This plate ties a lift module's four nuts together and sits on a robot's flat chassis floor, which backs it except at small openings under the nuts and the rod. Nothing of the module may stand below its underside but the rod and the four lead screws. Datum: plate centre, x right, y to the far side, mm.

- Nuts at (±76.16, ±58.44): flange 62 across, spigot 31.96 across and 3 long. The spigots set the nuts in line with the lead screws, which are geared together. These are 25 mm across, run down through the nuts and end below the plate in 30 mm caps.
- Round each nut axis, at radius 25: M6 screws from above at 225° and 315°, which only hold the nut for shipping; M6 chassis bolts from below at 45° and 135°.
- A 16 mm rod dips through at (96, 12.5).
- Socket panel: M4 screws from above at (39, 79) and (52, 89).
- Sensor bracket: M3 screws from above at (60, 14) and (68, 14).
- Lead clip: M3 screws from below at (53, -27) and (53, 1).

Each nut presses down with 2.5 kN, 5 kN at peak. Indoor dust. 300 a year.

The chassis carries the load, so the plate only has to locate things. Mild steel S235, 3 mm thick, matches the spigots' length and keeps the underside flat. It is laser cut and painted.

The outline is 222 by 190 mm with 20 mm corners, which leaves about 4 mm beyond the nut flanges in x and 6 mm in y.

A laser edge is too rough to locate a nut, so the four spigot holes are bored to 32 mm afterwards, with 0.04 mm of play. Chamfers at their top lead the spigots in.

The M6, M4 and M3 screws from above go into threads in the plate itself, since loose nuts underneath would stand proud. Three millimetres is only three turns of M6, enough to hold a nut for shipping but not to carry load. The chassis bolts pass through 6.6 mm holes. The clip's screws are countersunk from below. The rod's hole is 20 mm, 2 mm clear all round.

CAD program (CadQuery, mm):

```python
"""Base plate. Its underside, z = 0, is the flat mounting face: of the module, only the four lead screws and the flag rod reach below it."""

from math import cos, radians, sin
import cadquery as cq

MODULE = 2
RING_TEETH, GEAR_TEETH = 78, 18
STATION_R = MODULE * (RING_TEETH + GEAR_TEETH) / 2
STATION_ANGLE = 37.5  # a multiple of 360 / (78 + 18), so that all gears mesh in the same attitude
SCREW_X, SCREW_Y = STATION_R * cos(radians(STATION_ANGLE)), STATION_R * sin(radians(STATION_ANGLE))
STATIONS = [(-SCREW_X, -SCREW_Y), (SCREW_X, -SCREW_Y), (SCREW_X, SCREW_Y), (-SCREW_X, SCREW_Y)]
CLEARANCE = {3: 3.4, 4: 4.5, 5: 5.5, 6: 6.6, 8: 9}
SUNK_HEAD = 2.24  # ISO 10642: head diameter over thread diameter
EDGE = 0.5
PLATE_L, PLATE_W, PLATE_T, PLATE_R = 222, 190, 3, 20
SPIGOT_HOLE_D = 32
NUT_PCD = 50
NUT_BOLT = 6
BOLT_ANGLES, CHASSIS_ANGLES = (225, 315), (45, 135)
SENSOR_Y = 12.5  # the line on which rod and sensors stand
ROD_AT = (96, SENSOR_Y)
ROD_HOLE_D = 20
BRACKET_X = 78
BRACKET_W = 22
BEND_RELIEF = 6
BRACKET_SCREW, BRACKET_HOLES = 3, [(-at, (BEND_RELIEF + BRACKET_W) / 2) for at in (10, 18)]
BRACKET_SCREWS = [(BRACKET_X + x, y) for x, y in BRACKET_HOLES]
SMALL_SCREW = 4
PANEL_SCREWS = [(39, 79), (52, 89)]
CLIP_AT = (53, -13)
CLIP_SPAN = 28
CLIP_SCREW = 3
CLIP_SCREWS = [(CLIP_AT[0], CLIP_AT[1] + side * CLIP_SPAN / 2) for side in (-1, 1)]


def polar(r, angle):
    return r * cos(radians(angle)), r * sin(radians(angle))


NUT_BOLTS, CHASSIS_HOLES = ([(x + dx, y + dy) for x, y in STATIONS for dx, dy in (polar(NUT_PCD / 2, a) for a in angles)] for angles in (BOLT_ANGLES, CHASSIS_ANGLES))
PLATE_THREADS = {NUT_BOLT: NUT_BOLTS, SMALL_SCREW: PANEL_SCREWS, BRACKET_SCREW: BRACKET_SCREWS}

plate = (
    cq.Workplane("XY")
    .box(PLATE_L, PLATE_W, PLATE_T, centered=(True, True, False))
    .edges("|Z")
    .fillet(PLATE_R)
    .faces(">Z")
    .workplane(origin=(0, 0, PLATE_T))
    .pushPoints(STATIONS)
    .cskHole(SPIGOT_HOLE_D, SPIGOT_HOLE_D + 2 * EDGE, 90)
    .pushPoints(CHASSIS_HOLES)
    .hole(CLEARANCE[NUT_BOLT])
    .pushPoints([ROD_AT])  # the flag rod dips through
    .hole(ROD_HOLE_D)
)
for d, places in PLATE_THREADS.items():
    plate = plate.pushPoints(places).hole(d)

# sunk from the underside, where the workplane's y points to -y
plate = (
    plate.faces("<Z")
    .workplane(origin=(0, 0, 0))
    .pushPoints([(x, -y) for x, y in CLIP_SCREWS])
    .cskHole(CLEARANCE[CLIP_SCREW], SUNK_HEAD * CLIP_SCREW, 90)
)

result = plate
```
